This is the last stop of a robot's turning waist, for when the controller fails. It may be ruined, but it must bend before anything else breaks and stay whole under the drive's own peak of 7,000 N m. I want it to yield at 1.5 to 2.5 times that.

Heights are from the base's mounting face. The turntable has a socket 290 mm from the waist axis, 50 mm across and 88 mm deep, opening downwards in a face at 322 mm. A 13.5 mm hole runs on from its end through 26 mm of iron to the top. The lug to be hit is fixed on the base, and its top is at 240 mm. Everything else under the path stays below 190 mm, except an oil coupling that reaches 266 mm out from the axis, between heights 232 and 266. In the base's front, under the pin when the waist is at 0, a notch about 140 mm wide and open to the outside goes down to 52 mm. Replacement has to be quick. 100 a year, indoors, damp.

The piece is a fuse, so its material must bend far without snapping and have a known yield. Mild steel S235, turned from bar and painted below the shank, does both.

It reaches 106 mm below the socket's face, which gives 24 mm of overlap with the lug. The pin tapers and bends away under load, so the lug pushes near its own top edge, about 85 mm down. Just under the socket the pin is 48 mm across, and a full plastic hinge there takes 48³ / 6 × 235 = 4.3 kN m. The hinge forms 4 mm below the socket's face, where the pin has narrowed to 48 mm, so the push has a lever of 85 − 4 = 81 mm. On the waist that is 4.3 / 0.081 × 0.29 = 15.4 kN m, or 2.2 times the drive's peak. S235 bar this thick is guaranteed only 215 MPa, which still gives 2.0 times. Nothing guarantees an upper limit, and at 265 MPa the pin would reach 2.5 times, so the bar is bought with a certificate and none is used that yields above 260.

A straight 48 mm pin would just touch the oil coupling, since 290 − 24 = 266. From 30 mm down it therefore tapers to 40 mm at the tip, where the bending is least, and clears the coupling by about 1.4 mm.

The shank is 49.96 mm across and 88 mm long, a sliding fit. Paint would fill its 0.04 mm of play, so it stays bare and is greased. One M12 thread in its top takes a screw from above, so a bent pin comes out after one screw. To leave the socket it must drop 88 mm, which takes a straight pin's tip down to 216 − 88 = 128 mm, so the waist is first turned to about 0, over the notch.

The part in CadQuery (millimetres):

```python
"""Stop pin; z points up from the socket's face, which is 322 above the base's mounting face."""

from math import radians, tan
import cadquery as cq

LEAD = 0.8
COARSE = {3: 0.5, 4: 0.7, 5: 0.8, 6: 1, 8: 1.25, 10: 1.5, 12: 1.75, 16: 2, 20: 2.5, 24: 3}
SLIP = 0.04
STOP_LONG = 106
STOP_SHANK = (50, 88)


def turned(*points):
    """A half section (r, z) revolved about z."""
    return cq.Workplane("XZ").polyline(points).close().revolve(360, (0, 0), (0, 1))


def tapped(d, depth):
    """What the drill and tap take away below z = 0; threads stand at their major diameter."""
    pitch = COARSE[d]
    core, floor = (d - pitch) / 2, depth + 2 * pitch
    return turned(
        (0, 1),
        (d / 2, 1),
        (d / 2, -depth),
        (core, -depth),
        (core, -floor),
        (0, -floor - core * tan(radians(20))),
    )


r, top = (STOP_SHANK[0] - SLIP) / 2, STOP_SHANK[1]
STOP_PIN = [
    (0, -STOP_LONG),
    (18, -STOP_LONG),
    (20, 2 - STOP_LONG),
    (24, -30),
    (24, -4),
    (r, 0),
    (r, top - LEAD),
    (r - LEAD, top),
    (0, top),
]
STOP_THREAD = (12, 22)  # diameter, depth

pin = turned(*STOP_PIN).cut(tapped(*STOP_THREAD).translate((0, 0, top)))

result = pin
```
